120,000 a year: it keeps a motor coil off the end of its steel tooth and guides the wire during winding.
- Datum: end face of the stack, z outward; y from the motor's axis.
- Tooth: 4.8 wide, from the bore at y 18 to the yoke at y 26.45. The yoke's back is at radius 30, with a notch 2.05 wide down to y 28.55.
- Coil: 0.3 mm wire, between y 19.2 and 26.1, piled 2.1 high at the inner end and 3.9 at the outer.
- Paper slot liners, 0.25 thick, stand 2 mm out along the tooth's flanks.
- At one end of the stack a circuit board rests on it at z 6.8, and two coil tails rise to the board.
- Next tooth at 30 degrees; aluminium tube at radius 29.5.
- 400 V winding, about 120 C.

The brief wants electrical insulation, stiffness against winding pull and 120 C. Flame-retardant PBT with 30 % glass gives all three, and at this number it is moulded.

- The saddle is as wide as the tooth, so the paper liners lap its flanks. It is 2.5 high, above their 2 mm cuffs, with R0.5 edges that spare the enamel.
- An inner lip up to z 5.5 stands above the coil's 4.6 at that end. Two outer posts hold the deeper end.
- The posts rise to 6.8, just above the coil's 6.4, and carry the board. The gap between them is 3 mm.
- A peg 1.9 x 0.8 x 2 enters the stack's notch and stops the piece from turning before the wire holds it.
- The mould parts on the face that lies on the stack; posts and lip have 0.6 degrees of draft.

The part in FreeCAD (millimetres):

```python
"""End insulator. A saddle for the wire between two outer posts and an inner lip, with a peg that goes into the stack's notch. The liners' cuffs lap its flanks."""

import math

import FreeCAD as App
import Part
from FreeCAD import Vector

TOOTH_W = 4.8
YOKE_Y = 26.45
INSULATOR_H, INSULATOR_WALL, SADDLE_H, SADDLE_R, POST_SPAN, POST_GAP = 6.8, 1, 2.5, 0.5, 10.4, 3
INSULATOR_Y, LIP, PEG = (18.25, 29.4), (3.8, 0.9, 3), (1.9, 0.8, 2)


def tapered_block(length, width, height, taper, base):
    """A block that narrows upwards on all four sides, with the centre of its bottom at base."""
    x, y, inset = length / 2, width / 2, height * math.tan(math.radians(taper))
    block = Part.makeWedge(-x, 0, -y, inset - y, inset - x, x, height, y, y - inset, x - inset)
    block.Placement = App.Placement(base, App.Rotation(Vector(1, 0, 0), 90))
    return block


(inner, outer), back = INSULATOR_Y, YOKE_Y + INSULATOR_WALL

saddle = Part.makeBox(TOOTH_W, back - inner, SADDLE_H, Vector(-TOOTH_W / 2, inner, 0))
saddle = saddle.makeFillet(SADDLE_R, [
    e for e in saddle.Edges
    if e.CenterOfMass.z > SADDLE_H - 0.01 and abs(e.CenterOfMass.x) > TOOTH_W / 2 - 0.01
])

points = [Vector(side * x, y, 0) for side in (1, -1) for x, y in [(POST_SPAN / 2, YOKE_Y), (POST_SPAN / 2, back), (POST_GAP / 2, outer)][::side]]
floor = Part.Face(Part.makePolygon(points + points[:1])).extrude(Vector(0, 0, INSULATOR_WALL))

posts = [
    tapered_block((POST_SPAN - POST_GAP) / 2, INSULATOR_WALL, INSULATOR_H - INSULATOR_WALL, 0.6,
                  Vector(side * (POST_SPAN + POST_GAP) / 4, YOKE_Y + INSULATOR_WALL / 2, INSULATOR_WALL))
    for side in (-1, 1)
]

lip = tapered_block(*LIP, 0.6, Vector(0, inner + LIP[1] / 2, SADDLE_H))

peg = Part.makeBox(*PEG, Vector(-PEG[0] / 2, outer - PEG[1], -PEG[2]))

result = saddle.multiFuse([floor, *posts, lip, peg]).removeSplitter()
Part.show(result)
```
